This is the left wall of the housing over a demolition robot's power unit. It keeps rubble and spray out, and carries a service door.

Measure from the slew axis, forward positive, and up from the floor. The wall closes the side from −1,005 to 535, and from 475 up to 1,285, where the curved roof starts. Rear wall, front panels and roof are welded to it. Inside, it is backed by a 20 mm thick sill bar and a frame of 30 mm square tube round the doorway.

The door is 800 × 730 with 5 mm corners, from −687 to 113 and from 520 to 1,250. It lies flush and weighs about 14 kg. Three hinges at its front edge each take two M6 screws at 138.5, 28 above and below heights of 595, 885 and 1,175. A tapped strip lies behind them.

A round cover, 220 across, closes a service hole at 410 forward and 790 up, flush too. It is screwed to an 8 mm thick ring, 240 outside and 180 inside, which is welded to the wall's inner face round the hole. 40 a year.

Sill and tube frame carry the load, so the wall can stay a flat sheet with no folds. It is laser cut from 3 mm S235, which welds easily to the rest of the housing and stands up to knocks better than thin cladding. The finished sheet weighs about 14.5 kg.

The doorway is 806 × 736, which leaves a 3 mm gap all round the door. Its corners have an 8 mm radius, 3 more than the door's, so the gap stays even there.

That opening leaves only 42 mm of sheet below the door and 32 above. These strips are too slender to hold their shape alone, and rely on the sill and the frame behind them.

Six 6.6 mm holes let the hinge screws through to the tapped strip, so the thin sheet carries no thread. The service hole is 222, for 1 mm round its cover.

The part in build123d (millimetres):

```python
"""Far side panel, the housing's left wall, drawn flat: x runs forward from the slew axis, y up from the floor, and z inward from the outer face."""

from build123d import *

def both(value, centre=0):
    return centre - value, centre + value


CLEAR = {3: 3.4, 4: 4.5, 5: 5.5, 6: 6.6, 8: 9, 10: 11, 12: 13.5, 16: 17.5, 20: 22}
PEDESTAL_TOP = 375
FLANGE_T = 25
SEAT_STOCK, RING_HEIGHT, DECK_RING_T = 0.5, 70, 6  # both seats of the slew ring are welded clamped to a flat fixture, and then ground
RING_Z = PEDESTAL_TOP + FLANGE_T - SEAT_STOCK
DECK_Z = round(RING_Z + RING_HEIGHT + DECK_RING_T - SEAT_STOCK)
HOOD_X = (-1005, 535)
HOOD_SEAM = 1285
SKIN = 3
DOOR_X, DOOR_Z, DOOR_GAP = (-687, 113), (520, 1250), 3
HATCH = (180, 220, 240)
SIDE_HATCH = (410, 790)  # for pressure filter, accumulator and the tower's pins
HINGE_X = DOOR_X[1] + DOOR_GAP / 2
HINGE_Z = (595, 885, 1175)
HINGE_SCREWS = (24, 28)


def outline(corners, plane=Plane.XY):
    """A sketch through corners (x, y), or (x, y, radius) where they are rounded."""
    with BuildSketch(plane) as sketch:
        Polygon(*[c[:2] for c in corners], align=None)
        for radius in sorted({c[2] for c in corners if len(c) > 2}):
            fillet([sketch.vertices().sort_by_distance((*c[:2], 0))[0] for c in corners if c[2:] == (radius,)], radius)
    return sketch.sketch


def oblong(xs, ys, radius=0):
    return [(x, y, radius) if radius else (x, y) for x, y in ((xs[0], ys[0]), (xs[1], ys[0]), (xs[1], ys[1]), (xs[0], ys[1]))]


def circles(d, spots, plane=Plane.XY):
    with BuildSketch(plane) as sketch:
        with Locations(*spots):
            Circle(d / 2)
    return sketch.sketch


def cut(sketch, depth=None):
    """Takes a sketch away: through all, or so deep along its normal."""
    extrude(sketch, depth or 3000, both=not depth, mode=Mode.SUBTRACT)


def holes(d, spots=((0, 0),), plane=Plane.XY, depth=None):
    cut(circles(d, spots, plane), depth)


def block(xs, ys, zs, radius=0, mode=Mode.ADD):
    extrude(outline(oblong(sorted(xs), sorted(ys), radius), Plane.XY.offset(min(zs))), abs(zs[1] - zs[0]), mode=mode)


def hinge_screws(side):
    return [(HINGE_X + side * HINGE_SCREWS[0], z + dz) for z in HINGE_Z for dz in both(HINGE_SCREWS[1])]


hatch = True

with BuildPart() as p:
    block(HOOD_X, (DECK_Z, HOOD_SEAM), (0, SKIN))
    block((DOOR_X[0] - DOOR_GAP, DOOR_X[1] + DOOR_GAP), (DOOR_Z[0] - DOOR_GAP, DOOR_Z[1] + DOOR_GAP), (0, SKIN), 8, Mode.SUBTRACT)
    holes(CLEAR[6], hinge_screws(1))
    if hatch:
        holes(HATCH[1] + 2, [SIDE_HATCH])

result = p.part
```
